A pressure chamber under a floating table is closed by a removable cartridge. This part is the chamber's mouth. Positions are from its axis.

- Below: the chamber's tube, 110 mm outside, 100 mm bore, joined airtight.
- Above: the cartridge, centred by a spigot of 103.8 mm diameter and 3 mm height, and sealed by an O-ring of 130 x 3 mm pressed on a flat face.
- Four M8 screws pass up from below into the cartridge, on a 164 mm circle, on the x and y axes.
- At 0.7 MPa the cartridge is pushed up with as much as 10 kN.
- A baffle of 90 mm diameter must pass through.
- A sleeve of 16 mm diameter hangs beside it at (56, −79) and sways 4 mm each way.

400 a year are needed.

The ring is laser cut from S235 plate and welded to the tube. Its seal face is milled afterwards, because welding would distort a finished one.

At 180 mm diameter it leaves 3.5 mm of steel outside the M8 clearance holes. A full circle would hit the sleeve, which can come within 85 mm of the axis. Four flats, 156 mm across and midway between the screws, bring the edge in to 78 mm there. They still leave 10 mm outside the O-ring.

The bore of 100 mm continues the tube. A register of 104 mm diameter and 4 mm depth centres the spigot, with 1 mm spare below it, so the cartridge lands on the seal face. Each screw takes about 2.5 kN, and the 12 mm thickness keeps the ring stiff between them.

The part in FreeCAD (millimetres):

```python
"""Barrel flange."""

import math

import FreeCAD as App
import Part
from FreeCAD import Vector

BARREL_D = 110
BARREL_WALL = 5
BARREL_BORE = BARREL_D - 2 * BARREL_WALL
FLANGE_D = 180
FLANGE_T = 12
FLANGE_FLATS, FLANGE_SCREW, FLANGE_SCREWS, FLANGE_BOLT_R = 156, 8, 4, 82
REGISTER_D = 104
REGISTER_H = 3
REGISTER_DEPTH = REGISTER_H + 1
CLEAR = {3: 3.4, 4: 4.5, 5: 5.5, 6: 6.6, 8: 9}


def flats(disc):
    """Four flats, midway between the screws; one of them clears the sleeve."""
    corner = Vector(-FLANGE_FLATS / 2, -FLANGE_FLATS / 2, -FLANGE_D / 2)
    box = Part.makeBox(FLANGE_FLATS, FLANGE_FLATS, FLANGE_D, corner)
    return disc.common(box).rotated(Vector(0, 0, 0), Vector(0, 0, 1), 45)


flange = flats(Part.makeCylinder(FLANGE_D / 2, FLANGE_T))
flange = flange.cut(Part.makeCylinder(BARREL_BORE / 2, FLANGE_T + 2, Vector(0, 0, -1)))
flange = flange.cut(
    Part.makeCylinder(REGISTER_D / 2, REGISTER_DEPTH + 1, Vector(0, 0, FLANGE_T - REGISTER_DEPTH))
)
for i in range(FLANGE_SCREWS):
    a = 2 * math.pi * i / FLANGE_SCREWS
    base = Vector(FLANGE_BOLT_R * math.cos(a), FLANGE_BOLT_R * math.sin(a), -1)
    flange = flange.cut(Part.makeCylinder(CLEAR[FLANGE_SCREW] / 2, FLANGE_T + 2, base))

result = flange.removeSplitter()
Part.show(result)
```
